Chips fall on the toothed rack that drives our robot track. We want a shield over it that the drive can run past.

Take the machined ledge behind the rack as height zero, and the rack's back face as the other datum. The rack is 29 mm wide from back to tooth tips, and its top is 19 mm above the ledge. Behind it the ledge is free for 24 mm. The pinion meshes from the tooth side: its teeth reach 18 mm above the ledge, and above them its hub passes 12 mm from the rack's tooth tips. The sheet cover round the pinion travels with it, and its side walls pass 6.7 mm from the tooth tips, from below the ledge to above the rack. Other moving parts come down to 25 mm above the ledge.

The bed is built in sections of 2,000 mm, with one shield each, 600 a year. It carries no load except a foot now and then, and has to come off for work on the rack.

The space over the rack is only 6 mm high, so the shield has to be thin and lie close. I fold 2 mm S235 sheet into a Z. A foot 19 mm wide sits on the ledge behind the rack, an upright stands 1 mm clear of the rack's back, and a lid runs out over the teeth.

The lid's underside is 0.5 mm above the rack and 1.5 mm above the pinion's teeth. If someone steps on it, it comes to rest on the rack. Its edge reaches 2 mm past the tooth tips, which leaves 10 mm to the pinion's hub and 4.7 mm to the sheet cover round the pinion. The top is 3.5 mm below the next moving part.

Four M4 screws, 600 mm apart, hold the foot and are reached from above. At 1,999 mm long, each guard leaves a 1 mm seam to the next. Laser and press brake need no tooling for it; paint keeps rust off.

The part in CadQuery (millimetres):

```python
"""Rack guard.
z = 0 is the ledge. x = 0 is the row of screws, 13 mm behind the rack's back face; the teeth lie toward -x. y = 0 is the middle of the bed section."""

import cadquery as cq

CLEAR = {3: 3.4, 4: 4.5, 5: 5.5, 6: 6.6, 8: 9, 10: 11, 12: 13.5, 16: 17.5, 20: 22}  # ISO 273 medium
THIN = 2


def shifted(points, x, y):
    return [(a + x, b + y) for a, b in points]


SECTION = 2000
SEAT_L = SECTION
GUARD_PATH = [(7, 1), (-11, 1), (-11, 20.5), (-44, 20.5)]
GUARD_HOLES = [(0, y) for y in range(100, SEAT_L, 600)]
SEAM = 1  # between sheets that lie end to end


def edges_at(points):
    """Selects the lengthwise edges through two corners of the section."""
    (x1, z1), (x2, z2) = points
    return cq.selectors.NearestToPointSelector((x1, 0, z1)) + cq.selectors.NearestToPointSelector((x2, 0, z2))


path = GUARD_PATH
length = SEAT_L
holes = shifted(GUARD_HOLES, 0, -SEAT_L / 2)
diameter = CLEAR[4]
t = THIN

# The section of the folded sheet, half its thickness to each side of the path
start, low, high, end = path
h = t / 2
inner = [(low[0] + h, low[1] + h), (high[0] - h, high[1] - h)]
outer = [(low[0] - h, low[1] - h), (high[0] + h, high[1] + h)]
rim = [
    (start[0], start[1] - h),
    outer[0],
    inner[1],
    (end[0], end[1] - h),
    (end[0], end[1] + h),
    outer[1],
    inner[0],
    (start[0], start[1] + h),
]

result = (
    cq.Workplane("XZ")
    .polyline(rim)
    .close()
    .extrude((length - SEAM) / 2, both=True)
    .edges("|Y")
    .edges(edges_at(inner))
    .fillet(t)
    .edges("|Y")
    .edges(edges_at(outer))
    .fillet(2 * t)
    .copyWorkplane(cq.Workplane("XY", origin=(0, 0, t)))
    .pushPoints(holes)
    .hole(diameter, 2 * t)
)
```
